Vertical mast that a pinion raises and lowers by 1,200. Heights are from the rim of the head's socket, upward.
- Pinion: module 4, 20°, 40 wide, its axis 52 from the mast's axis. It and a safety catch need teeth from 90 to 1,620.
- Opposite the teeth: a linear rail, 34 wide, from 35 to 1,685, with M8 screws every 80 from 45.
- Below the rim: a socket with a 41 square bore, 185 deep; M10 cross bolts at −25 and −110.
- On top, at 1,690: a stop plate with an M16 and an M6 screw.
- On one side: M8 screw heads that trip limit switches, at 318 and 1,612 on one mast, 229 and 1,523 on the other.
- Loads: 6.2 kN from the pinion; once, 33 kN on the middle 20 of a single tooth's width when the catch stops a fall; 18 kN upward on the stop plate, 51 from the mast's axis on the limit screws' side, if the mast is driven onto its buffer at full speed.
- 60 a year.

I make the column and the rack one piece: a 40 mm square bar, 1,820 long, which slides into the 41 mm socket. The pinion's pitch radius is 36, so the pitch line lies 16 from the axis. The gaps are 9 deep and leave a core of 31.

The catch decides the material. It bears on most of the flank, about 5.9 mm above the root, where the tooth is 9.9 thick and the load has spread to a width of about 32: 33,000 × 5.9/(32 × 9.9²/6) = 370 MPa. S235 would yield; bright C45 just holds.

There are 130 gaps, so the teeth run past both ends of the working length. The rail's threaded holes stop about 9 mm short of the tooth roots. All four limit-screw holes are in every bar, so one piece serves either mast.

The bar is sawn, drilled and tapped in a jig, and then the teeth are cut. Cutting one side of a drawn bar bows it, so it is pressed straight before the rail goes on. This is done cold, as annealing would take the strength that the catch needs.

The model, in CadQuery:

```python
"""Mast rack."""

import math
import cadquery as cq

COARSE = {5: 0.8, 6: 1, 8: 1.25, 10: 1.5, 12: 1.75, 16: 2}
TAP_DRILL = {5: 4.2, 6: 5, 8: 6.8, 10: 8.5, 12: 10.2, 16: 14}
CLEAR = {5: 5.5, 6: 6.6, 8: 9, 10: 11, 12: 13.5, 16: 18}
MODULE = 4
PRESSURE_ANGLE = 20
TOOTH_PITCH = math.pi * MODULE
RACK, RACK_ENDS, RACK_GAPS = 40, (-130, 1690), range(1, 131)
PITCH_LINE = MODULE - RACK / 2
MOULD_MAST_Z, MOULD_STROKE, BOARD_STROKE = 505, [0, 1200], [-200, 1000]
BOARD_MAST_Z = MOULD_MAST_Z + 23 * TOOTH_PITCH
PROFILE_SCREWS = range(45, 1646, 80)
RACK_CORE_X = 4
STOP_BOLT_Y, STOP_SCREW_Y = 5, -13  # the M16 then takes 51 of its 91 kN; the M6 keeps the stop from turning
HANGERS = (-25, -110)
LIMIT_SWITCH_Z, LIMIT_PAST = (2030, 2110), 7  # a dog faces its switch this far past the end of the stroke, and trips it 5 sooner
LIMIT_DOGS = {name: (round(LIMIT_SWITCH_Z[0] - LIMIT_PAST - z - stroke[1]), round(LIMIT_SWITCH_Z[1] + LIMIT_PAST - z - stroke[0]))
              for name, z, stroke in (("mould", MOULD_MAST_Z, MOULD_STROKE), ("board", BOARD_MAST_Z, BOARD_STROKE))}


def blind_threads(d, face, points, depth):
    """Tapped to depth, drilled three pitches further, ending in the drill's point."""
    core, bottom = TAP_DRILL[d], depth + 3 * COARSE[d]
    drill = (
        cq.Workplane("XZ")
        .polyline([(0, 0), (d / 2, 0), (d / 2, -depth), (core / 2, -depth), (core / 2, -bottom), (0, -bottom - 0.3 * core)])
        .close()
        .revolve(360, (0, 0), (0, 1))
        .val()
    )
    return face.pushPoints(points).eachpoint(lambda loc: drill.moved(loc), True)


def gap_half_width(x):
    return TOOTH_PITCH / 4 - (x - PITCH_LINE) * math.tan(math.radians(PRESSURE_ANGLE))


mouth, root = -RACK / 2, PITCH_LINE + 1.25 * MODULE
profile = [(RACK / 2, RACK_ENDS[1]), (RACK / 2, RACK_ENDS[0]), (mouth, RACK_ENDS[0])]
for k in RACK_GAPS:
    z = k * TOOTH_PITCH
    profile += [
        (mouth, z - gap_half_width(mouth)),
        (root, z - gap_half_width(root)),
        (root, z + gap_half_width(root)),
        (mouth, z + gap_half_width(mouth)),
    ]
profile.append((mouth, RACK_ENDS[1]))

back = cq.Workplane("YZ", origin=(RACK / 2, 0, 0))
side = cq.Workplane("ZX", origin=(0, RACK / 2, 0))
top = cq.Workplane("XY", origin=(0, 0, RACK_ENDS[1]))

rack = (
    cq.Workplane("XZ")
    .polyline(profile)
    .close()
    .extrude(RACK / 2, both=True)
    .cut(blind_threads(8, back, [(0, z) for z in PROFILE_SCREWS], 16))
    .cut(blind_threads(8, side, [(z, RACK_CORE_X) for dogs in LIMIT_DOGS.values() for z in dogs], 19))
    .cut(blind_threads(16, top, [(RACK_CORE_X, STOP_BOLT_Y)], 24))
    .cut(blind_threads(6, top, [(RACK_CORE_X, STOP_SCREW_Y)], 12))
    .cut(cq.Workplane("XZ").pushPoints([(0, z) for z in HANGERS]).circle(CLEAR[10] / 2).extrude(RACK, both=True))
)

result = rack
```
